A voice coil swings a shaker's table through this part, which hangs under the moving carrier. Datum: the middle of its fixing pattern on the carrier's underside, with x along the coil's push and z upward.
- Carrier: M8 screws come down at (±15, ±15), reaching 15 mm past the face. Two 8 mm dowels stand 10 proud at (0, ±22).
- Coil: its flat base lies at x = 25, with its axis at z = −70. It has a spigot 20 in diameter and 3 long, and M6 threads 18 deep on a 36 mm square. Only the side away from the coil is open to a key.
- The coil pushes and pulls with 900 N at its peak, for hours at 4 Hz. It has only a narrow gap in its magnet, so the part may hardly bend.
- The part swings with the table and should be light.
- 40 a year.

The force of 900 N acts 70 mm below the carrier, a moment of 63 N m. I take a plain block of 6061, 50 × 64 mm and 100 mm high, milled from flat bar. It weighs under 0.9 kg and bends about 0.002 mm, so the coil keeps its gap.

Strength would allow less, but the screws need the room. The M8 threads at ±15 leave 10 mm from centre to edge in the 50 mm direction. The dowels at ±22 need the 64 mm. The block ends 30 mm below the coil's axis, 12 mm past the lower screws.

The coil's M6 screws enter from behind, in counterbores 24 mm deep. That leaves 26 mm under their heads, so 40 mm screws reach 14 mm into the coil.

A recess of 20 mm centres the coil. On top, one dowel sits in a reamed hole and the other in a slot, so the coil returns to its place after a repair.

The model, in build123d:

```python
"""Coil arm. The brief's datum, the middle of the fixing pattern on the carrier's underside, lies at (-85, 0, 160) here; the axes point the same way."""

from collections import namedtuple
from functools import cache
from math import radians, tan
from build123d import *

PITCH = {3: 0.5, 4: 0.7, 5: 0.8, 6: 1, 8: 1.25, 10: 1.5, 12: 1.75}
CORE = {3: 2.5, 4: 3.3, 5: 4.2, 6: 5, 8: 6.8, 10: 8.5, 12: 10.2}
CLEAR = {3: 3.4, 4: 4.5, 5: 5.5, 6: 6.6, 8: 9, 10: 11, 12: 13.5}
COUNTERBORE = {4: 8, 5: 10, 6: 11, 8: 14, 10: 18, 12: 20}
SLIP = 0.04
LEAD_IN = 0.5
DRILL_POINT = 140
PEG_SLOT_L, PEG_SLOT_W = 10, 8 + SLIP  # of two dowels, one locates in a reamed hole and the other only clocks, in a slot that points at the first
UP = (0, 0, 1)
RIGHT = (1, 0, 0)
LEFT = (-1, 0, 0)
CARRIER_Z = 160
ARM_W = 50
ARM_T = 64
ARM_FOOT = 60
ARM_SCREW = 15
ARM_PEG = 22
COIL_Z = 90
COIL_PITCH = 36
COIL_PILOT = 20
COIL_PILOT_H = 3
COIL_X = -60  # the face on which the coil's base lies
ARM_X = COIL_X - ARM_W / 2
Holes = namedtuple("Holes", "at out d depth kind through sunk", defaults=("drill", True, None))


def both(*values):
    return sorted({sign * v for v in values for sign in (-1, 1)})


def grid(xs, ys, zs):
    xs, ys, zs = (v if isinstance(v, (list, tuple)) else [v] for v in (xs, ys, zs))
    return [(x, y, z) for z in zs for y in ys for x in xs]


def shifted(points, x=0, y=0, z=0):
    return [(a + x, b + y, c + z) for a, b, c in points]


def tapped(at, out, m, depth, through=False):
    return Holes(at, out, m, depth, "tap", through)


def cleared(at, out, m, depth, sunk=0):
    return Holes(at, out, CLEAR[m], depth, sunk=(COUNTERBORE[m], sunk) if sunk else None)


def reamed(at, out, d, depth, through=False):
    return Holes(at, out, d, depth, "ream", through)


def pilot_of(holes):
    """Size and full depth of the drill that goes ahead of a tap or reamer."""
    if holes.kind == "tap":
        return CORE[holes.d], holes.depth + (0 if holes.through else 2 * PITCH[holes.d])
    if holes.kind == "ream":
        return holes.d - 0.2, holes.depth + (0 if holes.through else 1)
    return holes.d, holes.depth


def drill(*patterns):
    """Cuts these holes in the part that is being built."""
    for holes in patterns:
        d, depth = pilot_of(holes)
        wall = [(holes.d / 2, 0), (holes.d / 2, -holes.depth)]
        if holes.sunk:
            wall[:1] = [(holes.sunk[0] / 2, 0), (holes.sunk[0] / 2, -holes.sunk[1]), (holes.d / 2, -holes.sunk[1])]
        if depth > holes.depth:
            wall += [(d / 2, -holes.depth), (d / 2, -depth)]
        point = 0 if holes.through else d / 2 / tan(radians(DRILL_POINT / 2))
        tool = Solid.revolve(Plane.XZ * Face(Wire.make_polygon([(0, 0), *wall, (0, -depth - point)])), 360, Axis.Z)
        with Locations(*[Plane(p, z_dir=holes.out) for p in holes.at]):
            add(tool, mode=Mode.SUBTRACT)


def peg_hole(pair):
    return pair._replace(at=pair.at[:1])


def peg_slot(pair):
    first, second = map(Vector, pair.at)
    with BuildSketch(Plane(second, x_dir=second - first, z_dir=pair.out)) as outline:
        SlotOverall(PEG_SLOT_L, PEG_SLOT_W)
    return outline.sketch


def hole_and_slot(*pairs):
    """Cuts the seats that slip over these pairs of dowels in the part that is being built."""
    for pair in pairs:
        drill(peg_hole(pair))
        extrude(peg_slot(pair), -pair.depth, mode=Mode.SUBTRACT)


def stepped(*corners):
    """A turned outline from corners (diameter, z), with a chamfer as the third figure; its ends meet a flat face."""
    line = []
    for k, (d, z, *edge) in enumerate(corners):
        if not edge:
            line.append((d, z))
            continue
        here, face = Vector(d / 2, z), Vector(d / 2 - edge[0], z)
        for j in (k - 1, k + 1):
            there = Vector(corners[j][0] / 2, corners[j][1]) if 0 <= j < len(corners) else face
            p = here + (there - here).normalized() * abs(edge[0])
            line.append((round(2 * p.X, 4), round(p.Y, 4)))
    return line


def half_section(outside, inside=None):
    """The face that is revolved about Z: both outlines run from low z to high z."""
    inside = inside or [(0, outside[0][1]), (0, outside[-1][1])]
    with BuildSketch(Plane.XZ) as section:
        Polygon(*[(d / 2, z) for d, z in [*outside, *reversed(inside)]], align=None)
    return section.sketch


def plate_outline(w, h, radius=0, bevel=0, at=(0, 0)):
    with BuildSketch() as outline:
        with Locations(at):
            Rectangle(w, h)
        if radius:
            fillet(outline.vertices(), radius)
        if bevel:
            chamfer(outline.vertices(), bevel)
    return outline.sketch


ARM_BOLTS, ARM_PEGS = shifted(grid(both(ARM_SCREW), both(ARM_SCREW), CARRIER_Z), ARM_X), grid(ARM_X, both(ARM_PEG), CARRIER_Z)


def bolt_square(x, pitch):
    return grid(x, both(pitch / 2), [COIL_Z - pitch / 2, COIL_Z + pitch / 2])


def pilot_seat(x, out):
    """Bores the seat of a coil's or magnet's pilot in the part that is being built."""
    seat = Solid.revolve(half_section(stepped((COIL_PILOT, -COIL_PILOT_H - 0.5), (COIL_PILOT, 0, -LEAD_IN))).face(), 360, Axis.Z)
    with Locations(Plane((x, 0, COIL_Z), z_dir=out)):
        add(seat, mode=Mode.SUBTRACT)


ARM_TAPS, ARM_DOWELS = tapped(ARM_BOLTS, UP, 8, 18), reamed(ARM_PEGS, UP, 8, 11)
ARM_HOLES = cleared(bolt_square(COIL_X - ARM_W, COIL_PITCH), LEFT, 6, ARM_W, sunk=24)


@cache
def make_coil_arm():
    with BuildPart() as part:
        extrude(Pos(ARM_X, 0, ARM_FOOT) * plate_outline(ARM_W, ARM_T), CARRIER_Z - ARM_FOOT)
        pilot_seat(COIL_X, RIGHT)
        drill(ARM_TAPS, ARM_HOLES)
        hole_and_slot(ARM_DOWELS)
    return part.part


result = make_coil_arm()
```
